We need the flat surround for five keys on a laboratory instrument, 2,000 a year. Datum: middle of the key field, x across, y to the rear; mm.

It lies in a housing recess 0.8 deep. The recess is 172.9 wide at y 26.4 and 164.7 at y -26.4. A notch in its front edge narrows from ±49.8 there to ±36.8 at y -12.4.

The key tops stand 0.3 below the roof and move down 0.35. At the top they measure about:
- 26.6 x 13.6 at (±61, 11);
- the same depth at (±61, -11), with the inner edge slanting from x 45.9 at the rear to 56.6 at the front;
- 41.6 x 13.6 at (0, 16).

A clear 0.1 film will be bonded to the surround and span the keys, against spills and ethanol. It must flex freely round each key.

The film needs one level surface, so the overlay's face has to lie flush with the keys. That makes it 0.5 mm thick in the 0.8 mm recess. With the 0.1 film on top, the field still lies 0.2 below the roof, where a wiping cloth doesn't catch its edge.

PET sheet stands ethanol and bonds well to the film. A steel-rule die cuts outline and key holes in one stroke, so they stay in register. I leave 0.4 mm to the recess all round, enough to lay it in by hand.

Each hole clears its key by about 1 mm. The film bridges that gap and bends there when the key goes down; a tighter hole would stretch it more and stiffen the key. The price is a narrow web, 2.2 mm wide, behind the middle key. It needs care until the sheet is stuck down.

The model, in OpenSCAD:

```openscad
// Overlay.

$fn = 96;

OVERLAY = [[86, 241, 3], [82, 189, 6], [50, 189, 5], [37, 203, 5]];
OVERLAY_T = 0.5;
KEY_Y = 215;
KEY_X = 61;
KEY_ROW = 11;
KEY_SIZE = [27, 14];
WIDE_KEY = [42, 14];
WIDE_KEY_Y = 16;
KEY_RADIUS = 3;
KEY_GAP = 0.8;
eps = 0.01;

// The right half of an outline with its mirror image.
function both(points) = concat(
    points,
    [for (i = [len(points) - 1 : -1 : 0]) [-points[i][0], points[i][1], points[i][2]]]
);

function unit(v) = v / norm(v);

// The arc that rounds corner c between its neighbours a and b.
function corner_arc(a, c, b, r, steps = 24) =
    let (
        u = unit(c - a),
        v = unit(b - c),
        n = [-u[1], u[0]],
        turn = atan2(cross(u, v), u * v),
        side = sign(turn),
        centre = c - u * r * tan(abs(turn) / 2) + n * r * side
    )
    [for (i = [0 : steps])
        let (t = turn * i / steps)
        centre - side * r * (n * cos(t) - u * sin(t))];

// A polygon with round corners; the third number of a point is its corner's radius.
module outline(points) {
    count = len(points);
    xy = [for (p = points) [p[0], p[1]]];
    polygon([
        for (i = [0 : count - 1])
            each corner_arc(xy[(i + count - 1) % count], xy[i], xy[(i + 1) % count], points[i][2])
    ]);
}

module overlay_shape() {
    translate([0, -KEY_Y]) outline(both(OVERLAY));
}

// Rounds the corners of a key and grows it all round.
module round_key(grow = 0) {
    offset(r = KEY_RADIUS + grow) offset(delta = -KEY_RADIUS) children();
}

// Five keys; the two in front lose their inner corner.
module key_shapes(grow = 0) {
    w = KEY_SIZE[0] / 2;
    h = KEY_SIZE[1] / 2;
    for (side = [0, 1]) mirror([side, 0, 0]) {
        translate([KEY_X, KEY_ROW])
            round_key(grow) square(KEY_SIZE, center = true);
        translate([KEY_X, -KEY_ROW])
            round_key(grow) polygon([[9 - w, -h], [w, -h], [w, h], [-w - 2, h]]);
    }
    translate([0, WIDE_KEY_Y])
        round_key(grow) square(WIDE_KEY, center = true);
}

difference() {
    linear_extrude(OVERLAY_T) overlay_shape();
    translate([0, 0, -eps])
        linear_extrude(OVERLAY_T + 2 * eps) key_shapes(KEY_GAP);
}
```
